Two racks on opposite sides of one gear open and close a gripper's jaws together, and this is that gear. The racks are module 0.5 with 20 degree teeth and 5 mm thick; their pitch lines run 6 mm from the motor's axis, and they occupy heights 13.5 to 18.5 above the motor's face. The motor's shaft is 5 mm with a flat, 18 mm long, and a pilot stands 2 mm high round it; a cover lies at 19. Together the racks take 20 N, 25 N at peak, and the jaws reverse at every part. We use 20 a year.

Pitch lines 6 mm from the axis and module 0.5 make 24 teeth. The teeth are 5 mm wide, like the racks. At peak each rack takes 12.5 N, which bends a tooth with 12.5/(5 x 0.5 x 0.34) = 15 MPa. Stainless 303 carries that easily and needs no coating, which would change the mesh.

The shaft reaches only 4.5 mm into the toothed part, so the grip on it comes from a hub below, 6.5 mm long. It ends 7 mm above the motor's face, clear of the pilot. An M3 set screw in the hub presses on the shaft's flat and carries 25 N x 6 mm = 0.15 N m.

The hub is 10.5 mm across, just under the 10.75 mm root, so the hob runs out over it. That leaves 2.75 mm of thread for the screw. Hub, rim and bore are turned in one chucking, so the teeth run true to the shaft.

The part in build123d (millimetres):

```python
"""Pinion. z = 0 is the underside of the teeth, 13.5 above the motor's face; the hub points down to the motor."""

import math
from build123d import *

X = Vector(1, 0, 0)
Z = Vector(0, 0, 1)
LEAD_IN = 0.4
SHAFT_D = 5
PINION_MODULE, PINION_TEETH, PINION_HUB_D, PINION_HUB, GEAR_BACKLASH = 0.5, 24, 10.5, 6.5, 0.04
RACK_THICK = 5


def facing(way, points, across=None):
    """Places on a face that looks along way."""
    return [Location(Plane(origin=p, x_dir=across, z_dir=way)) for p in points]


def boss(way, points, d, high):
    with Locations(*facing(way, points)):
        Cylinder(d / 2, high, align=(Align.CENTER, Align.CENTER, Align.MIN))


def drill(way, points, d, deep):
    with Locations(*facing(way, points)):
        Cylinder(d / 2, deep, align=(Align.CENTER, Align.CENTER, Align.MAX), mode=Mode.SUBTRACT)


def seat(way, points, d, deep):
    """A fitting bore with its lead-in."""
    drill(way, points, d, deep)
    with Locations(*facing(way, points)):
        Cone(d / 2 - 0.1, d / 2 + LEAD_IN, LEAD_IN + 0.1, align=(Align.CENTER, Align.CENTER, Align.MAX), mode=Mode.SUBTRACT)


def gear_outline(module, teeth, backlash, helix=0):
    """Involute teeth of 20 degrees, one of them on +x."""
    slant = math.cos(math.radians(helix))
    pitch = module * teeth / 2 / slant
    base, root, tip = pitch * math.cos(math.atan(math.tan(math.radians(20)) / slant)), pitch - 1.25 * module, pitch + module
    involute = lambda r: math.tan(math.acos(min(base / r, 1))) - math.acos(min(base / r, 1))
    half = lambda r: (math.pi * pitch / teeth - backlash) / (2 * pitch) + involute(pitch) - involute(r)
    spot = lambda k, side, r: (r * math.cos(math.tau * k / teeth + side * half(r)), r * math.sin(math.tau * k / teeth + side * half(r)))
    with BuildSketch() as outline:
        with BuildLine():
            for k in range(teeth):
                ThreePointArc(*[spot(k, -1, r) for r in (root, pitch, tip)])
                Line(spot(k, -1, tip), spot(k, 1, tip))
                ThreePointArc(*[spot(k, 1, r) for r in (tip, pitch, root)])
                Line(spot(k, 1, root), spot(k + 1, -1, root))
        make_face()
    return outline.face()


with BuildPart() as pinion:
    extrude(gear_outline(PINION_MODULE, PINION_TEETH, GEAR_BACKLASH), amount=RACK_THICK, dir=Z)
    boss(-Z, [(0, 0, 0)], PINION_HUB_D, PINION_HUB)
    seat(-Z, [(0, 0, -PINION_HUB)], SHAFT_D, PINION_HUB + RACK_THICK)
    drill(X, [(PINION_HUB_D / 2, 0, -PINION_HUB / 2)], 3, PINION_HUB_D / 2)

result = pinion.part
```
